- Holds an ultrasonic module upright in the rounded nose of a toy robot, so that its two cans look out level with the skin.
- Datum: the front axle at the robot's centreline; forward, sideways, up.
- Module: board 45 × 20 mm, front face 5 mm forward. Cans 16 mm across and 12 mm long stand at ±13 mm. M1.6 screw holes lie at ±20.5 sideways, ±8.25 up. A crystal on the front is 3.5 mm high.
- Skin: inside radius 15.8 mm about the axle.
- Walls: inner faces at ±27 mm, 3 mm thick, slots 2.2 × 9.2 mm centred 10 mm forward at axle height.
- Centre stay: a 3 mm upright half ring on the centreline. It fills the space beyond 6 mm above and below axle height.
- A child may push a can inward with 40 N.
- Visible round the cans. Quantity: 1,000 a year.

The walls' slots put a 2 mm panel from 9 to 11 mm forward, so this is 2 mm birch plywood, laser-cut and painted black. The module's board then lies 4 mm behind it, which clears the crystal by 0.5 mm.

At 11 mm forward the skin leaves √(15.8² − 11²) = 11.3 mm above and below the axle, so the panel is 22.4 mm high. Tenons 9 mm high run through the full thickness of the walls.

Holes of 16.2 mm centre the cans. With the cans located, two screws on a diagonal are enough; they enter stand-offs in 3 mm holes. The stand-offs' flanges bear on the front face, so a push on a can pulls them tight.

Slots of 3.2 mm from both edges, ending 5.9 mm from the middle, let the stay cross. Only 3.1 mm of wood remains above and below each can, so the middle is glued to the stay, which shares the push. Without the stay, 40 N on one can puts 33 N on the stand-off beside it and 7 N on the other, and bends the wood at that can with 170 N·mm: 170 / (2 × 3.1 × 2² / 6) = 41 N/mm². Birch plywood this thin bears about 60 N/mm² along its face grain, but only about 10 across it. The panel is therefore cut with its face grain running sideways, from wall to wall, and bears 60 / 41 = 1.5 times the push even without the glue. On the sheet it may be turned by half a turn, but not by a quarter.

CAD program (OpenSCAD, mm):

```openscad
// Sonar carrier. x runs sideways from the centreline, y up from axle height, z forward; z = 0 is the back face, 9 mm forward of the axle.

$fn = 96;

BODY_W = 60;
PLY = 3;  // birch plywood of the frame
THIN = 2;  // birch plywood of this panel; its face grain runs along x, from wall to wall
PLAY = 0.2;  // of a tenon in its mortise
LEAD_IN = 0.8;
WALL_OUT = BODY_W / 2;
WALL_IN = WALL_OUT - PLY;
EYE_X = 13;
STAY_SEAT = 6;  // the stay is glued into the slots that end here
CAN_D = 16;
SONAR_SCREWS = [[20.5, 8.25], [-20.5, -8.25]];
CARRIER_H = 22.4;
CARRIER_TENON = 9;
BUSH_HOLE = 3;

// A flat strip along x with chamfered corners at both ends, which lead its tenons in.
module tenons(length, width) {
    hull() {
        square([length, width - 2 * LEAD_IN], center = true);
        square([length - 2 * LEAD_IN, width], center = true);
    }
}

module outline() {
    difference() {
        union() {
            square([2 * WALL_IN, CARRIER_H], center = true);
            tenons(BODY_W, CARRIER_TENON);
        }
        for (x = [-EYE_X, EYE_X])
            translate([x, 0])
                circle(d = CAN_D + PLAY);
        for (p = SONAR_SCREWS)
            translate(p)
                circle(d = BUSH_HOLE);
        for (a = [90, 270])
            rotate(a)
                translate([STAY_SEAT - PLAY / 2, -(PLY + PLAY) / 2])
                    square([CARRIER_H / 2, PLY + PLAY]);
    }
}

module carrier() {
    linear_extrude(height = THIN)
        outline();
}

carrier();
```
